A soft sleeve is drawn over this part, on the outside of a glove cabinet's clear front; the user's arm goes in through it, sloping down from the shoulder.
- Sits on a flat pane 10 mm thick, round a hole 198 mm across; the next port is 312 mm away.
- Eight M4 screws come through the pane from inside on a 228 mm circle, the first 22.5° from horizontal, and stand 10 mm proud.
- Neither the bore nor the screw holes may leak gas.
- The sleeve is held by two O-rings, each needing a groove 4 mm wide and 2 deep round the outside.
- No sharp edge may touch arm or sleeve. Wiped with dilute bleach.
- 240 a year.

Arms come in from above, so the ring is egg-shaped: 125 mm radius below and 25 mm higher at the top, 250 × 275 mm in all. Over the first 10 mm the bore matches the pane's 198 mm hole. From there it opens to a mouth that is 8 mm wider at the bottom and 33 mm at the top.

At 30 mm high it has room for both sleeve grooves, and its outer rim is rounded to 5 mm. The flare leaves the mouth's inner edge blunt, at 110° or more, and its edges at mouth and bore are rounded to 1 mm. The O-rings press the sleeve against the sleeve grooves' four lips, where bare 90° corners would miss the need for no sharp edge. So these lips and the outer edge at the pane are rounded to 0.5 mm, which leaves each groove 1.5 mm of straight flank to hold its O-ring. A slotting cutter with rounded shoulders mills each groove and its lips in one pass. The next ring is still 62 mm away, enough for a hand to fit a sleeve.

The screws end in blind M4 threads, 11.5 mm deep. Two face grooves, 2.4 mm deep for 3 mm O-rings, run inside and outside the screw circle, so neither bore nor screws can leak past.

It is milled from ABS plate, which is tough and cuts cleanly. At 240 a year a mould doesn't pay, and every feature is reached from two sides.

The model, in build123d:

```python
"""Port ring."""

from math import cos, radians, sin
from build123d import *

RING_R, RING_RISE, RING_H, RING_EDGE = 125, 25, 30, 5
MOUTH_R, BORE_R, BORE_LAND = 107, 99, 10
SLEEVE_GROOVES, GROOVE_W, GROOVE_DEPTH = (7, 15), 4, 2  # for a sleeve's two O-rings
LIP_EDGE, FLARE_EDGE = 0.5, 1  # roundings that spare the sleeve and the arm
ORING_R, RIM_ORING_R, ORING_GROOVE = 104.5, 119.5, (4, 2.4)  # O-rings 206 x 3 and 236 x 3, either side of the screws
RING_SCREWS = [(114 * cos(radians(a + 22.5)), 114 * sin(radians(a + 22.5))) for a in range(0, 360, 45)]
TAP_DEPTH, DRILL_DEPTH = 11.5, 14  # blind M4 holes
DOWN = Rot(180, 0, 0)
CUT = Mode.SUBTRACT


def peg(d, z0, z1, at=((0, 0),), mode=Mode.ADD):
    with Locations(*[(x, y, (z0 + z1) / 2) for x, y in at]):
        Cylinder(d / 2, z1 - z0, mode=mode)


def blind_threads(mouths, d=4, core=3.3, thread=TAP_DEPTH, depth=DRILL_DEPTH):
    """Tapped holes that run along -z of each mouth."""
    with Locations(*mouths):
        peg(d, -thread, 0, mode=CUT)
        peg(core, -depth, 0, mode=CUT)


def egg(radius, rise, z=0):
    """A half circle below, and three tangent arcs above that stand higher by rise."""
    shoulder = (0.6 * (radius - rise), 0.8 * radius + 1.2 * rise)
    flank = radius + 1.5 * rise
    other = (-shoulder[0], shoulder[1])
    return Pos(0, 0, z) * Wire([RadiusArc((radius, 0), shoulder, -flank), ThreePointArc(shoulder, (0, radius + rise), other),
                                RadiusArc(other, (-radius, 0), -flank), ThreePointArc((-radius, 0), (0, -radius), (radius, 0))])


def oring_groove(radius):
    with BuildSketch() as groove:
        Circle(radius + ORING_GROOVE[0] / 2)
        Circle(radius - ORING_GROOVE[0] / 2, mode=CUT)
    return groove.sketch


outside = Face(egg(RING_R, RING_RISE))
groove = Face(egg(RING_R + 1, RING_RISE), [egg(RING_R - GROOVE_DEPTH, RING_RISE)])
funnel = Solid.make_loft([egg(BORE_R, 0, BORE_LAND), egg(MOUTH_R, RING_RISE, RING_H)], ruled=True)
with BuildPart() as ring:
    extrude(outside, RING_H, dir=(0, 0, 1))
    fillet(ring.edges().group_by(Axis.Z)[-1], RING_EDGE)
    for z in SLEEVE_GROOVES:
        extrude(Pos(0, 0, z) * groove, GROOVE_W, dir=(0, 0, 1), mode=CUT)
    flanks = ring.faces().filter_by(Axis.Z).sort_by(Axis.Z)[:-1]  # the grooves' sides, and the face on the pane
    fillet([e for f in flanks for e in f.outer_wire().edges()], LIP_EDGE)
    add(funnel, mode=CUT)
    peg(2 * BORE_R, 0, BORE_LAND, mode=CUT)
    mouth_edges = ring.faces().sort_by(Axis.Z)[-1].inner_wires()[0].edges()
    bore_edges = ring.edges().filter_by(lambda e: abs(e.center().Z - BORE_LAND) < 0.01)
    fillet([*mouth_edges, *bore_edges], FLARE_EDGE)
    for radius in (ORING_R, RIM_ORING_R):
        extrude(oring_groove(radius), ORING_GROOVE[1], mode=CUT)
    blind_threads([Pos(*p) * DOWN for p in RING_SCREWS])

result = ring.part
```
